Between a servo motor's shaft and its magnets sits a sleeve that carries the magnetic flux and up to 50 Nm. The shaft is 50.05 mm with a 14 x 9 x 100 key whose top stands 28.5 mm from the axis; rings bored 50 mm close on both ends, 160 mm apart. Outside go 24 arc magnets with an inner radius of 39.55 mm, each spanning 48°, six to a ring. The four rings are 40 mm long and each is turned 2.5° from the last. While the glue cures, an 8 x 10 mm non-magnetic dowel in every gap between magnets has to hold these angles, and nothing may stand higher than the magnets' 4.5 mm. Top speed is 1500 rpm, and 300 hubs are needed a year.

The flux has to pass from pole to pole under the magnets, so the hub is plain S355 steel, turned from thick tube to 79 mm outside and 50 mm inside. That leaves 14.5 mm of iron, backed by the solid shaft, and 0.05 mm of glue under each magnet.

The gaps between magnets are 12°, or 8.27 mm at the magnets' inner radius, so an 8 mm dowel sets each magnet within about 0.13 mm. The 24 holes are 8.05 mm wide and 6 mm deep; the dowels then stand 4 mm proud, below the magnets' tops. They are drilled in a jig set by the keyway, which puts the 2.5° steps into the steel.

The 0.05 mm shrink on the shaft carries far more than 50 Nm alone, so the key is a second path. Its keyway is broached right through to 28.8 mm from the axis, 0.3 mm clear of the key.

CAD program (CadQuery, mm):

```python
"""Rotor hub."""

from math import cos, radians, sin
import cadquery as cq

BREAK, LEAD = 0.5, 1  # broken edges, lead-in chamfers
SHEET = 0.5
SHEETS = 320
STACK_L = SHEET * SHEETS
SLOTS = 36
HUB_D = 79
HUB_BORE = 50
POLES = 6
MAGNET_RINGS = 4
MAGNET_COVER = 0.8
MAGNET_L = STACK_L / MAGNET_RINGS
MAGNET_STEP = 360 / SLOTS / MAGNET_RINGS  # stepped skew of one slot
PIN_L = 10
PIN_HOLE = 8.05
PIN_DEPTH = 6
HUB_KEY = (14, 9, 100)
HUB_KEYWAY_TO = 28.8


def polar(radius, angle):
    return radius * cos(radians(angle)), radius * sin(radians(angle))


HUB_TURN = 90  # the first magnet starts this many degrees before the keyway, which lies along x
PIN_SEATS = [((ring + 0.5) * MAGNET_L, (pole + (1 + MAGNET_COVER) / 2) * 360 / POLES + MAGNET_STEP * ring - HUB_TURN) for ring in range(MAGNET_RINGS) for pole in range(POLES)]
PIN_FLOORS = [cq.Plane(origin=(*polar(HUB_D / 2 - PIN_DEPTH, angle), z), xDir=(0, 0, 1), normal=(*polar(1, angle), 0)) for z, angle in PIN_SEATS]

hub = (
    cq.Workplane("XY")
    .circle(HUB_D / 2)
    .circle(HUB_BORE / 2)
    .extrude(STACK_L)
    .faces("<Z or >Z")
    .edges(cq.selectors.RadiusNthSelector(0))
    .chamfer(LEAD)
    .faces("<Z or >Z")
    .edges(cq.selectors.RadiusNthSelector(-1))
    .chamfer(BREAK)
    .cut(cq.Workplane("XY").box(HUB_KEYWAY_TO, HUB_KEY[0], STACK_L, centered=(False, True, False)))
)
for floor in PIN_FLOORS:
    hub = hub.cut(cq.Workplane(floor).circle(PIN_HOLE / 2).extrude(PIN_L))

result = hub
```
